Three of these go into each robot wrist, 300 a year. The part sits on the tail of a hollow motor shaft and brings four things together. Heights run from the inner end of the shaft's rear bearing.

- Shaft: Ø20.01, ends at 16 with a 0.5 chamfer outside. The bearing fills 0 to 7.
- A fixed lip, Ø26 inside, lies from 8.6 to 10.7, and the floor over it is at 10.7.
- Brake star: 25 bore, from 13 to 16. It must stay put in normal running but slip at 0.6 N·m, on a tolerance ring 2.4 wide that needs a 23.5 seat.
- A slower tube of Ø15 runs through the middle in a 15 x 21 x 4 bearing, which your part holds beyond the shaft's end.
- A magnetic ring, with a recess of Ø24.86, 1 deep, is bonded over your part's end at 22.6 and read for position, so run-out matters.

The speed is 3800 rpm.

Everything here is thin-walled, pressed and concentric, so I use 42CrMo4, turned, with the bores ground.

The bore is 19.97, which gives 0.04 of press on the shaft. A web meets the shaft's end at 16 and fixes the height. The shaft's chamfer leaves a flat end only out to Ø19.01, which a web of Ø19 would overlap by just 0.005 all round. So the web closes to Ø18 from 16 to 17, which gives a land 0.5 wide and passes the tube with 1.5 all round; from 17 to 17.5 it opens to Ø19, clear of the tube bearing's inner ring and seal. The tail stops at 7.5, clear of the bearing, and its Ø23.5 sleeve passes the fixed lip with 1.25 all round.

A flange of Ø28, from 11.5 to 13, carries the star. Above it the seat is 24.8, so the star turns freely but stays centred. A groove 2.5 wide, down to 23.5, takes the tolerance ring that sets the slip, and a snap ring groove just above 16 keeps the star on.

From 17.5 to the end at 22.6 the bore is 20.99, a light press for the tube's bearing. That leaves 1.9 of wall, and the magnetic ring fits round the same 24.8 seat.

The model, in build123d:

```python
"""Wrist brake hub."""

import math
from types import SimpleNamespace
from build123d import *

LEAD_IN = 0.5
BEARING_FIT = 0.01  # on the diameter of a journal
SNAP_RINGS = {"SW20": (19.2, 1.75, 1.2), "SW25": (24.2, 1.75, 1.2), "SW35": (33.7, 2.3, 1.5), "SW40": (38.5, 2.3, 1.5), "SB32": (33, -1.75, 1.2), "SB47": (48.2, -2.3, 1.5)}
RING_PLAY = 0.1
BEARING_W = 7
STAR_PLAY = 0.2
HUB_FLANGE = 1.5
SLIP_GROOVE_W = 2.5
BEARING_SHOULDER = 3.5  # on the diameter, for the inner ring
TEETH_LOW, TEETH_HIGH = 13, 16
CARRIER_TOP = 17
BRAKE_PLATE_T = 3
SHAFT_END = 16
SHAFT_LAND, SHAFT_LAND_T = 0.5, 1  # the web's step inward, to meet the shaft's end inside its chamfer
TUBE_BEARING_LEVEL = 17.5
CODE_RING_T = 2
READER_H, READER_GAP = 0.9, 0.5  # a reading chip's height, and the air between it and its code ring
SHORT_POST = SimpleNamespace(h=6, stud=8, thread=5, grams=1.2)
ENCODER_LEVEL = CARRIER_TOP + BRAKE_PLATE_T + SHORT_POST.h
HUB_TOP = ENCODER_LEVEL - READER_H - READER_GAP - CODE_RING_T
SMALL_PINS = [(x, y, 0.6) for x in (-1.1, 1.1) for y in (0.8, -0.8)]  # two for the CAN pair, two for its screen
WRIST_BUS = SimpleNamespace(name="Wrist bus", w=4.5, l=9.5, h=6, head=3, pitch=3, pins=[(0, 3, 1.2), (0, -3, 1.2), *SMALL_PINS])  # passes a bore of 11
WRIST_PHASES = SimpleNamespace(name="Wrist motor", w=5, l=10.5, h=6, head=3, pitch=3, pins=[(0, y, 1.2) for y in (3, 0, -3)])
WRIST_STACK = SimpleNamespace(
    name="Wrist", journal=20, bearing_d=32, bearing="6804", shaft_bore=16, tube_d=15, tube_bore=12, tube_bearing_d=21, tube_bearing="6702",
    washer=(31.6, 26.4, 0.4, 1.6), washer_free=3, washer_grams=0.7, hub_d=28, tooth_root=33, wheel_d=48, brake_r=22, recess_d=50, post_r=27.5, post_m=2.5, post_af=4.5,
    board_d=61, board_hole=11, port_notch=3, wire_d=2, socket_r=19.5, stacker_r=17.5, boss_corner=(12.5, 16.2), boss_angles=(42, -42), lead_slot=6, bus=WRIST_BUS, phases=WRIST_PHASES, pad=(15, 9, 17),
    code_d=29, code_bore=16, reader_r=11.25, press=0.04, star_bore=25, slip_seat=23.5, shaft_ring="SW20", bore_ring="SB32", hub_ring="SW25", grommet=(16, 12, 21))


def broken(outline):
    """The corners of a half section (radius, height); a third number chamfers that corner."""
    points = []
    for before, here, after in zip(outline[-1:] + outline[:-1], outline, outline[1:] + outline[:1]):
        for other in (before, after) if len(here) > 2 else ():
            share = here[2] / math.dist(here[:2], other[:2])
            points.append(tuple(a + (b - a) * share for a, b in zip(here[:2], other[:2])))
        if len(here) == 2:
            points.append(here)
    return points


def section(outline):
    """A half section, ready to revolve about z."""
    return Face(Wire.make_polygon([(r, 0, z) for r, z in broken(outline)]))


def ring(outer, inner, low, high):
    return [(inner / 2, low), (outer / 2, low), (outer / 2, high), (inner / 2, high)]


def ring_groove(size, seat, low):
    """The groove of a snap ring in a diameter: the radii of its rim and its root, its lower wall and its width."""
    root, _, t = SNAP_RINGS[size]
    return seat / 2, root / 2, low, round(t + RING_PLAY, 2)


def brake_hub_outline(st):
    """Pressed on the shaft's end, it carries the brake's star, the output tube's bearing and the rotor's code ring."""
    tail, bore, outer = BEARING_W + 0.5, (st.journal + BEARING_FIT - st.press) / 2, (st.tube_bearing_d - BEARING_FIT) / 2
    sleeve, web = (st.journal + BEARING_SHOULDER) / 2, st.tube_bearing_d / 2 - 1
    seat, flange = (st.star_bore - STAR_PLAY) / 2, TEETH_LOW - HUB_FLANGE
    return [(bore, tail, LEAD_IN), (sleeve, tail), (sleeve, flange), (st.hub_d / 2, flange), (st.hub_d / 2, TEETH_LOW), (seat, TEETH_LOW), (seat, HUB_TOP, 0.3),
            (outer, HUB_TOP, 0.3), (outer, TUBE_BEARING_LEVEL), (web, TUBE_BEARING_LEVEL), (web, SHAFT_END + SHAFT_LAND_T),
            (web - SHAFT_LAND, SHAFT_END + SHAFT_LAND_T), (web - SHAFT_LAND, SHAFT_END), (bore, SHAFT_END)]


def hub_grooves(st):
    """For the tolerance ring inside the star, and for the snap ring over it."""
    seat = st.star_bore - STAR_PLAY
    return [(seat / 2, st.slip_seat / 2, TEETH_LOW, SLIP_GROOVE_W), ring_groove(st.hub_ring, seat, TEETH_HIGH + RING_PLAY)]


outline = brake_hub_outline(WRIST_STACK)
grooves = hub_grooves(WRIST_STACK)

with BuildPart() as part:
    revolve(section(outline), Axis.Z)
    for rim, root, low, width in grooves:
        revolve(section(ring(2 * rim, 2 * root, low, low + width)), Axis.Z, mode=Mode.SUBTRACT)

result = part.part
```
